A prosthetic socket has a plastic load-bearing frame with an airtight liner shell inside. This part lies between them at the bottom and ties the frame to the metal leg below.

- Datum: the top of a 51 mm square metal block under the frame. Four M6 screws on a 36 mm square come up through it and reach 10 mm above it. They are tightened to 12 N m.
- The frame's floor, 10.8 mm thick with 0.2 mm of epoxy on top, lies between; it can be shaped and pierced to suit, but must not carry the screws' preload, for it would creep.
- The liner shell's end: flat, 24 mm across, at 13.3 mm; then a 37 mm radius up to 68.4 mm across at 22.3 mm.
- The frame is 87 mm across at that height and needs 5 mm of wall.
- 2,040 N and 260 N m at each step.
- 200 a year.

The preload has to bypass the plastic. So the adapter is a dish above the floor, with four 12 mm bosses that reach down through it and stand on the block. The screws then clamp metal on metal. The dish's flat lies 11 mm above the block, so the bosses hold it 0.2 mm off the floor; epoxy, still wet when the screws are tightened, fills the gap.

At 12 N m an M6 screw pulls with about 12 / (0.2 × 0.006) = 10 kN. The step asks for 260 N m / 36 mm = 7.2 kN on two bosses, 3.6 kN each, so they stay seated. Each has 11.5 mm of thread for the 10 mm of screw.

The dish is 72 mm across and curves up with the frame's floor, so the load goes into the wall and not only into the flat. Its upper side follows the liner shell. It is 2.3 mm thick in the middle and about 4.5 mm at the bosses, whose roots have 5 mm radii because they bend at every step.

I use 7075. The rim and dish are turned, and the bosses and the seat between them milled.

CAD program (FreeCAD, mm):

```python
"""Socket adapter. A dish that bears on the frame out to its wall. Its bosses stand on the block, so the screws clamp metal on metal; they are tightened while the epoxy under the dish is wet, and this takes up the floor's tolerance."""

import math

import FreeCAD as App
import Part
from FreeCAD import Vector

TAP_DRILL = {2: 1.6, 4: 3.3, 5: 4.2, 6: 5, 8: 6.8}
HOLE_PITCH = 36
ADAPTER_D, ADAPTER_BOSS_D, ADAPTER_ROOT_R, ADAPTER_THREAD_L, ADAPTER_DRILL_L = 72, 12, 5, 11.5, 13
BOWL_ROWS = [(7.7, -12, 12, 12), (9.5, -23, 23, 23), (14.5, -34, 34, 34), (24, -44, 43, 42)]
NEST_PLAY = 0.3
FLOOR_T = 11  # with the epoxy on it
FRAME_LOW_T = 5.3
BOWL_Z = BOWL_ROWS[0][0] + FRAME_LOW_T + NEST_PLAY
DISH_FLAT_D = 24
DISH_R = 37
DISH_D = 68.4
SEAT_FLAT_D = 38
SEAT_RIM_Z = 22.3
SEAT_R = ((ADAPTER_D - SEAT_FLAT_D) ** 2 / 4 + (SEAT_RIM_Z - FLOOR_T) ** 2) / (2 * (SEAT_RIM_Z - FLOOR_T))  # its underside leaves the flat on a tangent


def outline(*items):
    """A face through points (x, z). A bare number is the radius of a clockwise arc to the next point."""
    edges = []
    here, radius = Vector(items[0][0], 0, items[0][1]), 0
    for item in (*items[1:], items[0]):
        if not isinstance(item, tuple):
            radius = item
            continue
        there = Vector(item[0], 0, item[1])
        if radius:
            chord = there - here
            rise = abs(radius) - math.sqrt(radius ** 2 - chord.Length ** 2 / 4)
            left = Vector(-chord.z, 0, chord.x).normalize()
            middle = (here + there) * 0.5 + left * math.copysign(rise, radius)
            edges.append(Part.Arc(here, middle, there).toShape())
        else:
            edges.append(Part.LineSegment(here, there).toShape())
        here, radius = there, 0
    return Part.Face(Part.Wire(edges))


def adapter_underside():
    return [(0, FLOOR_T), (SEAT_FLAT_D / 2, FLOOR_T), -SEAT_R, (ADAPTER_D / 2, SEAT_RIM_Z)]


def adapter_dish():
    return [(DISH_D / 2, SEAT_RIM_Z), DISH_R, (DISH_FLAT_D / 2, BOWL_Z), (0, BOWL_Z)]


def cylinders(radius, height):
    """One cylinder at each screw, up from the block."""
    half = HOLE_PITCH / 2
    return [Part.makeCylinder(radius, height, Vector(x, y, 0)) for x in (-half, half) for y in (-half, half)]


adapter = outline(*adapter_underside(), (0, SEAT_RIM_Z)).revolve(Vector(0, 0, 0), Vector(0, 0, 1), 360)
adapter = adapter.fuse(cylinders(ADAPTER_BOSS_D / 2, SEAT_RIM_Z - 1)).removeSplitter()

# where the bosses meet the underside
roots = [
    e for e in adapter.Edges
    if abs(e.CenterOfMass.x) > HOLE_PITCH / 4
    and abs(e.CenterOfMass.y) > HOLE_PITCH / 4
    and e.CenterOfMass.z > FLOOR_T
]
adapter = adapter.makeFillet(ADAPTER_ROOT_R, roots)

adapter = adapter.cut(cylinders(6 / 2, ADAPTER_THREAD_L))
adapter = adapter.cut(cylinders(TAP_DRILL[6] / 2, ADAPTER_DRILL_L))
dish = outline(*adapter_dish(), (0, SEAT_RIM_Z)).revolve(Vector(0, 0, 0), Vector(0, 0, 1), 360)
adapter = adapter.cut(dish)

result = adapter
Part.show(result)
```
